Each hand of a toy robot is a clear dome, held in the cuff of a two-part forearm. This is the front half, used on both arms. Sizes are y down from the wrist and z forward from the joint of the halves.

- Wrist: a 20 mm neck, 2.2 mm long, above a 23 mm flange. A lug in front tapers from 5.8 to 2.2 mm wide and reaches 11.3 mm from the axis. The forearm must not turn.
- Dome: a 44 mm flange, 1.5 mm thick, from y 40 to 41.5, with a 4 mm notch in front; below it the dome is 42.2 mm across. It must not turn either.
- Lamp board: 34 mm across, at y 39 to 40, with two wires from the wrist.
- Back half: 2.3 x 8 mm screws from behind at y 14 and 29 on the centreline, with 4.7 mm sockets 1.2 mm deep.
- A 90 N pull on the dome, shared by the halves. 400,000 a year.

Closing two halves round the wrist and the dome traps both without glue or clips, and each half pulls straight from a two-plate mould. ABS suits the load. This half carries 45 N, and a half ring from 21.25 to 22 mm radius under the dome's flange has 51 mm² for it, so the bearing pressure is 0.9 MPa.

The groove for that flange is 44.3 mm across and about 1.8 mm wide, with a 3.7 mm rib that enters the notch. At the top a 20 mm collar fits the wrist's neck, and a pocket below it clears the flange. A tapered notch takes the lug, so a child can't twist the wires.

Two bosses with 1.8 mm pilots stand on the centreline. They end in 4.4 mm spigots that line up the halves.

The outside widens from the wrist to a cuff of about 47 mm. A raised plate with three shallow grooves, side pads and round knobs give it its armoured look. The plate and knobs are cored from inside to keep the wall even.

CAD program (build123d, mm):

```python
"""Forearm front. Y runs up from the wrist, so the brief's y 40 is Y = -40 here; Z is the brief's z."""

import math
from functools import cache
from itertools import accumulate
from build123d import *

def tan(angle):
    return math.tan(math.radians(angle))


WALL = 1.5
DRAFT = 1.5
TOP = 56  # tools and ribs run out to this height, past every shell
PILOT, PILOT_DEPTH, CLEAR = 1.8, 17, 2.6
BOSS, SPIGOT, SPIGOT_LONG, LEAD_IN = 4.8, 4.4, 1.2, 0.4
WELL, WELL_BORE, WELL_FLOOR = 7.6, 5, 3.2
WRIST_D = 20
WRIST_LONG = 2.2
FOREARM = [(13.6, -0.5), (14.2, -8), [(15.6, -9.5), (17.8, -15), (19.3, -24), (19.6, -32), (19.2, -37.5)], (23.2, -38.8), (23.4, -43), (21.2, -43.3)]
FOREARM_PLATE = [(8.6, -38), (8.6, -33), (6, -18), (3.6, -10)]
FOREARM_RAMP = [(-9.5, 8), (-10.5, 16.4), (-18, 18.4), (-18.3, 19.2), (-33, 23.2), (-38.4, 21.6), (-38.4, 8)]
FOREARM_PAD = [(10, -36.5), (15.2, -36.5), (15.2, -21), (12.5, -19), (10.5, -11.5), (6.5, -11.5), (10, -24)]
VENTS = [(-24.3, 4.6), (-27, 6.2), (-29.7, 7.8)]
KNOB_AT, KNOB_D, KNOB_OUT, RIVET_AT = -29.6, 13, 22, -4
KNOB_FACE, KNOB_SLOT = 10, 0.6  # a groove round the face would be an undercut, so the face stands on a step
FOREARM_SCREWS = [(0, -14), (0, -29)]
DOME_AT = -45.6
DOME_R = 21
DOME_SKIRT = 5.6
DOME_FLANGE = 22
DOME_KEY = 4  # two notches in the flange keep the dome from winding up its wires


def outline(runs, z=0.0, grow=0.0):
    """A closed outline: a point is a corner, a list of points a smooth curve."""
    runs = [run if isinstance(run, list) else [run] for run in runs]
    points = [Vector(*p) for run in runs for p in run]
    way = math.copysign(1, sum(a.cross(b).Z for a, b in zip(points, points[1:] + points[:1])))
    moved = []
    for before, p, after in zip(points[-1:] + points[:-1], points, points[1:] + points[:1]):
        a, b = ((q - r).normalized().cross(Vector(0, 0, way)) for q, r in ((p, before), (after, p)))
        moved.append(p + (a + b) * (grow / (1 + a.dot(b))) + Vector(0, 0, z))
    edges, k = [], 0
    for run in runs:
        if len(run) > 1:
            edges.append(Edge.make_spline(moved[k:k + len(run)], parameters=list(accumulate([0, *((b - a).length for a, b in zip(points[k:], points[k + 1:k + len(run)]))]))))
        k += len(run)
        edges.append(Edge.make_line(moved[k - 1], moved[k % len(moved)]))
    return Wire(edges)


def prism(runs, z0, z1, draft=DRAFT, grow=0.0, true_at=0.0):
    """An outline drawn along the pull from z0 to z1. It has its size at true_at, and narrows upward by the draft."""
    return Solid.make_loft([outline(runs, z, grow - (z - true_at) * tan(draft)) for z in (z0, z1)], ruled=True)


def both_sides(runs):
    """The whole of a symmetric outline, from its half on +x."""
    flip = lambda run: [(-x, y) for x, y in run[::-1]] if isinstance(run, list) else (-run[0], run[1])
    return [*runs, *map(flip, runs[::-1])]


def handed(shape, side):
    return shape if side > 0 else shape.mirror(Plane.YZ)


def pair(shape):
    return [shape, handed(shape, -1)]


def peg(d, z0, z1, draft=0.5):
    """A round peg, or the pin that cores a hole: d across at z0, narrowing toward z1 by the draft."""
    at, long = Plane((0, 0, z0), x_dir=(1, 0, 0), z_dir=(0, 0, z1 - z0)), abs(z1 - z0)
    return Solid.make_cone(d / 2, d / 2 - long * tan(draft), long, at) if draft else Solid.make_cylinder(d / 2, long, at)


def block(wide, long, z0, z1, r=0.0, draft=0.5):
    """A block with corners of radius r: wide by long at z0, narrowing toward z1 by the draft."""
    with BuildPart() as part:
        for z, less in ((z0, 0), (z1, abs(z1 - z0) * tan(draft))):
            with BuildSketch(Plane.XY.offset(z)):
                RectangleRounded(wide - 2 * less, long - 2 * less, r - less) if r else Rectangle(wide - 2 * less, long - 2 * less)
        loft(ruled=True)
    return part.part


def sideways(runs, wide=140):
    """An outline of (Y, Z) drawn right across along X."""
    return Solid.extrude(Face(Plane.YZ.offset(-wide / 2) * outline(runs)), (wide, 0, 0))


def turned(runs, axis=Axis.Y):
    """Half a body of revolution, standing on the parting plane."""
    way = 1 if axis == Axis.X else -1
    return Solid.revolve(Face(outline(runs)), 180, Axis((0, 0, 0), axis.direction * way))


def trough(d, x0, x1, draft=2):
    """Half a cylinder along X on the parting plane, with drafted ends: it cores both knobs."""
    less = d / 2 * tan(draft)
    return turned([(x0, 0), (x1, 0), (x1 - less, d / 2), (x0 + less, d / 2)], Axis.X)


@cache
def boss(z0=0.0):
    """A screw boss that ends at z0 and grows out of whatever wall it meets."""
    return peg(BOSS, z0, TOP, -0.5) - peg(PILOT, z0, z0 + PILOT_DEPTH)


@cache
def spigot(z0=0.0):
    """The end of a boss that crosses the parting and locates the other half."""
    end = z0 - SPIGOT_LONG
    return peg(SPIGOT, 0, end + LEAD_IN) + peg(SPIGOT - 0.02, end + LEAD_IN, end, 45) - peg(PILOT, 0, end, 0)


@cache
def well(z0=0.0):
    """The tube round a screw's recess, with the socket for the spigot and the screw's hole."""
    return peg(WELL, z0, TOP, -0.5) - peg(SPIGOT + 0.3, z0, z0 + SPIGOT_LONG) - peg(CLEAR, z0, z0 + WELL_FLOOR + 0.3, 0)


def recess(z0=0.0):
    return peg(WELL_BORE, z0 + WELL_FLOOR, TOP, -0.5)


def shell(skin, room, spigots=(), side=1):
    """A half shell: its outside less its inside, with the spigots that reach into the other half."""
    with BuildPart() as part:
        add(skin)
        add(room, mode=Mode.SUBTRACT)
        if spigots:
            add(list(spigots))
        if side < 0:
            mirror(about=Plane.YZ, mode=Mode.REPLACE)
    return part.part


def spigots(places):
    return [Pos(x, y) * spigot() for x, y in places]


def wrist_key(grow, long):
    """A lug on the wrist, and the notch for it that keeps the forearm from turning."""
    r = WRIST_D / 2
    return Rot(0, 0, 90) * sideways([(-2.9 - grow, r - 0.9), (2.9 + grow, r - 0.9), (1.1 + grow, r + 1.3 + grow), (-1.1 - grow, r + 1.3 + grow)], long)


def forearm_form(runs):
    first, last = runs[0], runs[-1]
    return turned([(0, first[1] + 0.8), *runs, (0, last[1] - 1.2)])


def forearm_swell(grow):
    return forearm_form([(13, -8.5), [(r + grow, y) for r, y in FOREARM[2]], (13, -38.2)])


@cache
def forearm_skin(back):
    with BuildPart() as part:
        add(forearm_form([(WRIST_D / 2, -0.1), *FOREARM]) & Pos(0, -30.1) * block(60, 60.1, 0, 30, draft=0.5))
        add(prism(both_sides(FOREARM_PLATE), 8, 24, draft=16, true_at=21) & sideways(FOREARM_RAMP))
        add(pair(forearm_swell(0.6) & prism(FOREARM_PAD, 0, 24, draft=1, true_at=12)))
        add(pair(Pos(0, KNOB_AT) * turned([(14, 0), (KNOB_OUT + 0.15, 0), (KNOB_OUT, KNOB_FACE / 2), (KNOB_OUT - 0.4, KNOB_FACE / 2 + 0.1), (KNOB_OUT - 0.45, KNOB_D / 2 - 0.6),
                                           (KNOB_OUT - 1, KNOB_D / 2), (14, KNOB_D / 2 + 0.2)], Axis.X)))
        add(pair(Pos(0, RIVET_AT) * turned([(12.5, 0), [(15, 0), (14.7, 1.3), (13.9, 2.1)], (12.5, 2.1)], Axis.X)))
        add(Pos(0, RIVET_AT) * (peg(4.4, 12, 14.2, 3) + peg(4.1, 14.2, 15, 55)))
        if back:
            with Locations(*FOREARM_SCREWS):
                add(recess(), mode=Mode.SUBTRACT)
        else:
            (y0, z0), (y1, z1) = FOREARM_RAMP[3:5]
            for y, long in VENTS:
                add(Pos(0, y) * block(long, 1.3, z0 + (z1 - z0) * (y - y0) / (y1 - y0) - 0.6, 26, 0.55, -2), mode=Mode.SUBTRACT)
    return part.part


@cache
def forearm_room(back):
    groove = DOME_AT + DOME_SKIRT
    with BuildPart() as part:
        add(forearm_form([(WRIST_D / 2, 0.1), (WRIST_D / 2, -WRIST_LONG + 0.2), (12, -WRIST_LONG + 0.1), (12.6, -8.7), [(r - WALL, y - 0.3) for r, y in FOREARM[2]], (17.6, groove + 0.35),
                          (DOME_FLANGE + 0.15, groove + 0.1), (DOME_FLANGE + 0.15, groove - 1.7), (DOME_R + 0.25, groove - 1.8), (DOME_R + 0.25, -43.6)]))
        add(prism(both_sides(FOREARM_PLATE), 8, 22, draft=16, grow=-WALL, true_at=21) & sideways([(y, z - 1.9) for y, z in FOREARM_RAMP]) & Pos(0, -27) * block(30, 21, 0, 30, draft=3))
        add(Pos(0, KNOB_AT) * trough(KNOB_D - 2 * WALL, WALL - KNOB_OUT, KNOB_OUT - WALL))
        add(pair(Pos(KNOB_OUT + 0.4, KNOB_AT) * block(1.2, KNOB_FACE - 0.6, 0, KNOB_SLOT / 2, draft=10)))
        add(Pos(0, groove - 0.8) * block(DOME_KEY - 0.3, 3, DOME_R + 0.35, DOME_R + 3, draft=-2), mode=Mode.SUBTRACT)
        if not back:
            add(Pos(0, -WRIST_LONG / 2) * wrist_key(0.06, WRIST_LONG + 0.6))
        with Locations(*FOREARM_SCREWS):
            add(well() if back else boss(), mode=Mode.SUBTRACT)
    return part.part


result = shell(forearm_skin(False), forearm_room(False), spigots(FOREARM_SCREWS))
```
